An upright slide on a glue dispenser needs a front cover over its screw and rails. The carriage wraps round the cover as it travels, so it can be held only near its ends.

- Datum: slide bed surface; lengths from the bed's upper end.
- The bed is 551 mm long.
- Side screws, M3, are 49 mm above the bed: at 14 mm on both sides, and at 545 mm on the right only, seen from the front.
- Supports for those screws: at the upper end two posts, 91.7 mm wide overall, each of which can be set 0.25 mm inward; at the lower end a plate 90.3 mm wide, which leaves 1.4 mm free on the side without a screw. The lower one also carries the cover at 56 mm above the bed.
- The carriage passes under it at 43 mm and over it at 61 mm, in a channel 112 mm wide.
- A hand may lean on its centreline, anywhere along its length, with 100 N, without making it touch the carriage underneath.
- Visible front face. 60 a year.

The cover spans 531 mm between its screws and has 18 mm of height to live in. Flat sheet would sag, so each side gets a rim 13.5 mm deep. In 2.66 mm 5052-H32 that section has about 2,800 mm⁴. A hand of 100 N at mid-span bends it 100 x 531³/(48 x 70,000 x 2,800) = 1.6 mm, and the rims have 2.2 mm to the carriage below.

It is 97 mm wide outside and 550.5 mm long. Inside it is 97 - 2 x 2.66 = 91.7 mm wide, which leaves 1.4 mm of play on the lower support but none on the upper posts. These are set inward to let it on, so it may be folded up to 0.5 mm too narrow. It is laser-cut, folded twice and drilled. The rims are short for the material's thickness and need a narrow die.

The upper end has a screw hole in both rims and the lower end in one, as the supports ask. A band 26 mm wide and 0.4 mm deep is milled down the middle of the front.

CAD program (FreeCAD, mm):

```python
"""Z cover. x runs down the slide, with the bed's upper end at x = -381; z runs from the cover's outer face back to the bed, whose surface lies at z = 58.66."""

import math

import FreeCAD as App
import Part
from FreeCAD import Vector

FRONT = Vector(0, -1, 0)
BACK = Vector(0, 1, 0)


def both(size, middle=0):
    return (middle - size / 2, middle + size / 2)


COVER_T = 2.66
CLEARANCE = {3: 3.4, 4: 4.5, 5: 5.5, 6: 6.6, 8: 9}
BUFFER_L = 15
OVERRUN = 5
COVER_H = 56
COVER_RIM = 13.5
COVER_SCREW_H = 49
END_T = 12
Z_DOWN = 100
Z_SADDLE_L = 76
Z_TOP = -381
Z_TAIL = Z_DOWN + OVERRUN + Z_SADDLE_L / 2 + BUFFER_L
Z_COVER_W, Z_COVER_BAND = 97, (26, 0.4)  # a sunk band runs down its middle
Z_COVER_POSTS_X = Z_TOP + 14


def block(x, y, z):
    """A box over the spans x, y and z."""
    return Part.makeBox(x[1] - x[0], y[1] - y[0], z[1] - z[0], Vector(x[0], y[0], z[0]))


def flange(way, level, span, leg, t):
    """Folds a leg up from a sheet on z = 0, at an inside radius of t; its outer face looks that way and lies at that level."""
    def at(out, up):
        return Vector(span[0], level + way.y * out, up)

    k = math.sqrt(0.5)
    section = Part.Wire([
        Part.Arc(at(-2 * t, 0), at(-2 * t + 2 * t * k, 2 * t - 2 * t * k), at(0, 2 * t)).toShape(),
        Part.LineSegment(at(0, 2 * t), at(0, leg)).toShape(),
        Part.LineSegment(at(0, leg), at(-t, leg)).toShape(),
        Part.LineSegment(at(-t, leg), at(-t, 2 * t)).toShape(),
        Part.Arc(at(-t, 2 * t), at(-2 * t + t * k, 2 * t - t * k), at(-2 * t, t)).toShape(),
        Part.LineSegment(at(-2 * t, t), at(-2 * t, 0)).toShape(),
    ])
    return Part.Face(section).extrude(Vector(span[1] - span[0], 0, 0))


def cover_strip(span, rim_span, width, posts_x):
    """A slide's cover, outer face down, with a rim along each side; it bears a leaning hand."""
    sheet = block(span, both(width - 4 * COVER_T), (0, COVER_T))
    rims = [flange(way, level, rim_span, COVER_RIM, COVER_T) for way, level in zip((FRONT, BACK), both(width))]
    strip = sheet.multiFuse(rims).removeSplitter()

    screw_z = COVER_H + COVER_T - COVER_SCREW_H
    at_posts = Vector(posts_x, -width / 2, screw_z)
    at_end_plate = Vector(span[1] - END_T / 2, -width / 2, screw_z)
    strip = strip.cut(Part.makeCylinder(CLEARANCE[3] / 2, 200, at_posts, BACK))
    return strip.cut(Part.makeCylinder(CLEARANCE[3] / 2, COVER_T, at_end_plate, BACK))


def make_z_cover():
    span = (Z_TOP + 0.5, Z_TAIL + END_T)
    cover = cover_strip(span, span, Z_COVER_W, Z_COVER_POSTS_X)
    band = block(span, both(Z_COVER_BAND[0]), (0, Z_COVER_BAND[1]))
    return cover.cut(band).removeSplitter()


result = make_z_cover()
Part.show(result)
```
